- Job: gives the threads that hold a 700 mm linear rail on the face of an upright slotted post.
- Post: the slot's mouth is 6.2 mm wide between lips 1.8 mm thick. Behind them the chamber is 11 mm wide down to 3.4 mm from the face, then narrows evenly to 5.6 mm at 6.1 mm.
- Rail: 18 holes for M3 at 40 mm pitch, the first 10 mm above the rail's lower end. The screws' tips reach 4.5 mm behind the post's face.
- A flat plate closes the slot 10 mm below the rail's lower end. The slot is open at the top during assembly.
- Load: up to 84 N of pull at one rail carriage, anywhere along the travel.
- Dry indoor use.
- 2 a year.

Eighteen loose nuts would each have to be found through a rail hole. One strip with all the threads slides in from the top. It runs 10 mm past the rail's lower end and stands on the plate, which brings every thread level with its hole.

I make it 8 mm wide, so it bears 0.9 mm under each lip. At 3 mm thick its back lies 4.8 mm behind the face, where the narrowing chamber is still 8.2 mm wide. A 4 mm strip would jam there. The screws engage 2.7 mm, about five turns of M3, so I choose mild steel rather than aluminium for the threads. The strip is cut by laser with its holes, tapped, and zinc plated against rust. It is 710 mm long.

CAD program (CadQuery, mm):

```python
"""Nut strip, drawn lying down: x runs up the post from the rail's lower end, and z points out of the post's face, which is at z = 0.

It stands on the plate that closes the slot, which brings its threads level with the rail's holes.
"""

import cadquery as cq

PLATE = 3
GROOVE = [(3.1, 0), (3.1, 1.8), (5.5, 1.8), (5.5, 3.4), (2.8, 6.1)]  # half width and depth
LIP = GROOVE[1][1]
DECK_Z = 245
FOOT_Z = DECK_Z + PLATE
RAIL_L = 700
RAIL_Z = 258
RAIL_PITCH = 40
RAIL_HOLES = [10 + RAIL_PITCH * k for k in range(18)]
STRIP_W = 8

START = FOOT_Z - RAIL_Z

strip = (
    cq.Workplane("XY", origin=(START, 0, -LIP - PLATE))
    .box(RAIL_L - START, STRIP_W, PLATE, centered=(False, True, False))
)
holes = (
    cq.Workplane("XY", origin=(0, 0, -LIP - PLATE))
    .pushPoints([(u, 0) for u in RAIL_HOLES])
    .circle(3 / 2)
    .extrude(PLATE)
)

result = strip.cut(holes)
```
